- Keeps six block magnets in the keyways of a steel rotor, and off the fixed tube that the rotor turns round. No glue.
- Datum: the rear face of the rotor's front bearing (15 x 24 x 5 mm), which presses on this part. Only the bearing's outer ring may be touched.
- Rotor: 430 steel, counterbore 23.99 mm across, ending 1.4 mm behind the datum.
- Magnets: 20 x 6 x 2.4 mm, from 1.5 to 21.5, inner faces 7.6 mm from the axis.
- Fixed tube: 14 mm outside.
- Rear: a retaining ring of 15.2 mm bore from 21.6 to 25, then another bearing.
- The magnets pull inward on partners inside the tube.
- Baked at 250 °C in place; 300 needed yearly.

Only 0.6 mm separates magnets and tube, so this is a thin sleeve with a flange. The sleeve is 14.4 mm inside and 15.1 outside: 0.2 mm of running gap, 0.35 of wall and 0.05 under the magnets. It is 24 mm long, reaches 2.4 mm into the rear ring and ends 1 mm short of the next bearing.

Aluminium 6061 is non-magnetic, so it doesn't short the field, and it bears the bake. It is turned in one piece.

The flange is 1.4 mm thick, shuts the magnets in with 0.1 mm to spare, and is clamped under the bearing. A recess 22 mm across and 0.4 deep leaves a narrow rim that touches only the outer ring.

Aluminium outgrows the 430 rotor by about 24 x 230 x 13e-6 = 0.072 mm in a bake. The flange is therefore 23.92 mm across, with 0.07 mm of play, which just closes at full heat. At these sizes the last 0.002 mm squeezes the flange by about 70,000 x 0.002 / 24 = 6 MPa, which does no harm. A lead-in helps the bore over the tube.

The model, in CadQuery:

```python
"""Magnet liner. Shuts the outer magnets into their keyways and keeps them off the can, which is the fixed tube.

The part's zero is the bearing's rear face. Names that end in _Z are stations along the product's axis, where that face is at 45.5.
"""

import math
import cadquery as cq

LEAD = 0.2
RAMP = math.tan(math.radians(30))  # slope of lead-ins
WIDE_PLAY = 0.08
ROTOR_FRONT = (15, 24, 5)  # 6802
FRONT_SEAT_Z = 40.5
CAN_D = 14
MAGNET_Z = 47
END_GAP = 0.1
LINER_BORE, LINER_D, LINER_L = CAN_D + 0.4, 15.1, 24
LINER_Z = FRONT_SEAT_Z + ROTOR_FRONT[2]
LINER_T = MAGNET_Z - END_GAP - LINER_Z
RIM_W, RIM_H = 1, 0.4  # the rim touches only the bearing's outer ring

flange_r = (ROTOR_FRONT[1] - WIDE_PLAY) / 2
recess_r = ROTOR_FRONT[1] / 2 - RIM_W
bore_r = LINER_BORE / 2

# Half section, radius along x and height along y
liner = (
    cq.Workplane("XZ")
    .polyline(
        [
            (recess_r, 0),
            (flange_r, 0),
            (flange_r, LINER_T),
            (LINER_D / 2, LINER_T),
            (LINER_D / 2, LINER_L),
            (bore_r, LINER_L),
            (bore_r, RIM_H + LEAD / RAMP),
            (bore_r + LEAD, RIM_H),
            (recess_r, RIM_H),
        ]
    )
    .close()
    .revolve(360, (0, 0, 0), (0, 1, 0))
)

result = liner
```
